The clear cover over a transformer's low-voltage terminals is held by two M4 sealing screws, which are taken out whenever the terminals are wired, and each needs a durable thread in the cast-epoxy ledge below. Taking the ledge's top face as datum, the cover rests on the resin around the screw, the screw reaches 6.5 mm down, and an earthed steel plate lies at 27 mm; the screw's axis is 7 mm from the ledge's end face and 22 mm from its side. The screws are tightened by hand with a screwdriver, no current passes, the epoxy is cured at 140 °C, and 6,000 pieces a year go into clean indoor rooms.

A thread cut straight into filled epoxy would crumble with repeated use, so a brass C360 insert is cast in. It is turned and knurled from bar, then tumbled. It carries no current and gets neither plating nor a solder pin.

The cover presses on the resin, so every turn of the screw tries to draw the insert out of the ledge. A groove 2 mm wide and 0.7 mm deep lets the resin lock into it. The groove starts 9 mm down, below the screw's tip at 6.5 mm, because only 0.8 mm of brass is left between its floor and the thread.

The outside is 7 mm, which leaves 3.5 mm of resin towards the ledge's end face. The M4 thread is 10 mm deep, so the screw has 3.5 mm to spare and pulls the cover down before it can bottom. The body is 15 mm long and closed at the lower end, which keeps resin out of the thread during casting.

CAD program (OpenSCAD, mm):

```openscad
// Cover insert.

$fn = 96;

M = 4;
DEPTH = 10;
D = 7;
LENGTH = 15;
PITCH = 0.7;
GROOVE_W = 2;
GROOVE_DEPTH = 0.7;
GROOVE_FROM_END = 4;
INSERT_EDGE = 0.5;
RUN_OUT = 2.5;
DRILL_POINT = 140;
eps = 0.01;

// Grooved against pulling out; its mouth is at z = 0.
module insert_body(d, length) {
    r = d / 2;
    groove_z = GROOVE_FROM_END - length;
    rotate_extrude()
        polygon([
            [0, -length],
            [r - INSERT_EDGE, -length],
            [r, -length + INSERT_EDGE],
            [r, groove_z],
            [r - GROOVE_DEPTH, groove_z],
            [r - GROOVE_DEPTH, groove_z + GROOVE_W],
            [r, groove_z + GROOVE_W],
            [r, -INSERT_EDGE],
            [r - INSERT_EDGE, 0],
            [0, 0]
        ]);
}

module tapped_hole(m, depth) {
    drill_r = (m - PITCH) / 2;
    drilled = depth + RUN_OUT * PITCH;
    rotate_extrude()
        polygon([
            [0, eps],
            [0, -drilled - drill_r / tan(DRILL_POINT / 2)],
            [drill_r, -drilled],
            [drill_r, -depth],
            [m / 2, -depth],
            [m / 2, eps]
        ]);
}

module cast_insert(m, depth, d, length) {
    difference() {
        insert_body(d, length);
        tapped_hole(m, depth);
    }
}

cast_insert(M, DEPTH, D, LENGTH);
```
